- Two of these lie across under a cargo drone's hub. They carry the landing legs and the battery bay. 48 a year.
- Datum: middle of the top face; x along the beam.
- Height available between hub brackets and bay: 60 mm. The leg brackets stand 40 mm apart and clasp the sides.
- Hub brackets straddle the beam at x = ±165, with M8 cross bolts at ±145 and ±185, 30 mm down. Two M8 screws each side also pass up through the top at x = ±112 and ±218.
- Leg brackets: 12 mm shoulder screws across the beam at x = ±360 and ±432, 30 mm down.
- Bay: M6 screws from below at x = ±84 and ±346.
- Hard landing: 1.73 kN upward at each foot, 1,020 mm from the middle. Braces between the front and rear legs take the fore-and-aft moment.

The neighbours leave 60 × 40 mm, so the wall is the choice. I saw 6061 box section to 900 mm, which reaches 18 mm past the outer screws' centres.

The critical section is at x = 112, where a hub screw passes. With each hub bracket taken as a simple support at x = 165, the moment between them is 1,730 × 0.855 = 1.48 kN m. With a 3 mm wall, and its holes taken off, stress is 238 MPa against a yield of 276 MPa. A 2 mm wall would reach about 330 MPa and bend.

The hub screws clamp only the top wall. Their heads and driver enter through 18 mm holes in the bottom. For the bay, M6 clinch nuts are pressed into the bottom wall through 13 mm holes in the top.

Cross bolts would crush a hollow section. Both side walls are therefore reamed for bonded tubes: 18 mm holes at the legs and 14 mm at the hub brackets. The tubes also spread the bolts' bearing load.

The model, in FreeCAD:

```python
"""Gear beam. Lies across under the hub, in two saddles; the origin is the middle of its top."""

import FreeCAD as App
import Part
from FreeCAD import Vector

X = Vector(1, 0, 0)
Y = Vector(0, 1, 0)
Z = Vector(0, 0, 1)
SIDES = (1, -1)

CLEAR = {3: 3.4, 4: 4.5, 5: 5.5, 6: 6.6, 8: 9, 10: 11}
CLINCH_HOLE = {4: 5.4, 5: 6.4, 6: 8.7}
ARM_COUNT = 8
ARM_STEP = 360 / ARM_COUNT
HALF_STEP = ARM_STEP / 2
ARM_ANGLES = [HALF_STEP + k * ARM_STEP for k in range(ARM_COUNT)]
HUB_R = 470
FITTING_SCREWS = [(x, y * 49) for x in (-58, -18) for y in SIDES]
BEAM_Y = 399
BEAM_W = 40
BEAM_H = 60
BEAM_WALL = 3
BEAM_L = 900
BEAM_BOLT_XS = (360, 432)
BEAM_ACCESS = 18
BEAM_NUT_ACCESS = 13
BEAM_SADDLE_X = 165
BEAM_CHEEK_BOLT = 20
CRUSH_HOLE = 18
SADDLE_TUBE_HOLE = 14
BAY_BOLT_XS = (84, 346)


def bar(width, z0, z1, radius):
    """A bar along x, as long as the beam, with its long edges rounded."""
    box = Part.makeBox(BEAM_L, width, z1 - z0, Vector(-BEAM_L / 2, -width / 2, z0))
    long_edges = [e for e in box.Edges if e.BoundBox.XLength > BEAM_L / 2]
    return box.makeFillet(radius, long_edges)


def holes(mouths, diameter, depth, way=Z):
    """Cutters for holes from their mouths into the work; way points out of the work."""
    return [Part.makeCylinder(diameter / 2, depth, mouth, way * -1) for mouth in mouths]


def on_top(points, z):
    return [Vector(x, y, z) for x, y in points]


def flat(corner_list):
    return [(p.x, p.y) for p in corner_list]


def about_hub(angle, points):
    turn = App.Rotation(Z, angle)
    return flat(turn.multVec(Vector(x, y, 0)) for x, y in points)


FITTING_HOLES = [p for angle in ARM_ANGLES for p in about_hub(angle, [(HUB_R + x, y) for x, y in FITTING_SCREWS])]
BEAM_HOLES = [(x, y) for x, y in FITTING_HOLES if abs(abs(y) - BEAM_Y) < 2]
SADDLE_BOLT_XS = [s * BEAM_SADDLE_X + t * BEAM_CHEEK_BOLT for s in SIDES for t in SIDES]
BAY_BOLTS = [(s * x, t * BEAM_Y) for x in BAY_BOLT_XS for s in SIDES for t in SIDES]
BEAM_NUTS = [(x, 0) for x, y in BAY_BOLTS if y > 0]

hung = [(x, y - BEAM_Y) for x, y in BEAM_HOLES if y > 0]
beam = bar(BEAM_W, -BEAM_H, 0, BEAM_WALL + 1)
beam = beam.cut(bar(BEAM_W - 2 * BEAM_WALL, BEAM_WALL - BEAM_H, -BEAM_WALL, 1))

cutters = holes(on_top(hung, 0), CLEAR[8], BEAM_WALL)
cutters += holes(on_top(hung, -BEAM_H), BEAM_ACCESS, BEAM_WALL, Z * -1)  # the screws and their driver pass here
cutters += holes(on_top(BEAM_NUTS, 0), BEAM_NUT_ACCESS, BEAM_WALL)  # the nuts that carry the bay are pressed in through these
cutters += holes(on_top(BEAM_NUTS, BEAM_WALL - BEAM_H), CLINCH_HOLE[6], BEAM_WALL)
cutters += holes([Vector(s * x, BEAM_W / 2, -BEAM_H / 2) for x in BEAM_BOLT_XS for s in SIDES], CRUSH_HOLE, BEAM_W, Y)
cutters += holes([Vector(x, BEAM_W / 2, -BEAM_H / 2) for x in SADDLE_BOLT_XS], SADDLE_TUBE_HOLE, BEAM_W, Y)

result = beam.cut(cutters)
Part.show(result)
```
